A plastic oil tank, about 30 kg when full, stands against a steel wall in a truck's drive bay and is strapped round its sides; something must keep it from hopping up with 300 N on rough joints, yet let the tank slide in towards the wall. The tank's flat top lies 480 mm above its floor, is 260 mm wide and 270 mm deep, and has edges rounded by 30 mm. Seen from the wall, a filter flange on the top begins 97 mm out, and a breather begins 25 mm to one side of the tank's middle. We need 200 a year.

A plain finger 5 mm above the tank's top does the job: the tank slides in under it, and no fastener has to be reached behind the tank. I saw it from 30 x 8 mm flat bar in S235 and weld its end to the wall, with its underside 485 mm above the tank's floor. Without a gap, a tank moulded slightly tall wouldn't go in, and oil 40 K warmer makes the plastic grow by about 480 x 0.00015 x 40 = 2.9 mm. The 5 mm take up that growth and leave 2.1 mm for what moulding and welding stray; a cold tank can rise by 5 mm before the finger holds it.

It stands out by 80 mm. The tank's rounded edge takes up the first 30 mm, so 50 mm lie over the flat, and the tip stays 17 mm short of the filter's flange. It sits on the side away from the breather.

If all 300 N act at the tip, the root bends with 300 x 80 / 320 = 75 MPa, well under the steel's 235. There are no holes and no bends, so a saw cut at each end is all the work.

CAD program (CadQuery, mm):

```python
"""Tank stop, in the truck's coordinates: the wall's face is at y = 530, with the tank on its -y side; the tank's middle is at x = -430, its floor at z = 435.

SKIRT_T is the flat bar's thickness.
"""

import cadquery as cq

SKIRT_T = 8
BULKHEAD_Y = 530
DRIVE_PLATE_Z, DRIVE_PLATE_T = 410, 25
DRIVE_Z = DRIVE_PLATE_Z + DRIVE_PLATE_T
TANK_X = -430
TANK_H = 480
TANK_PLAY = 5  # between tank and finger, for a tank that is tall or warm

stop = (
    cq.Workplane("XY", origin=(TANK_X - 85, BULKHEAD_Y - 80, DRIVE_Z + TANK_H + TANK_PLAY))
    .box(30, 80, SKIRT_T, centered=False)
)

result = stop
```
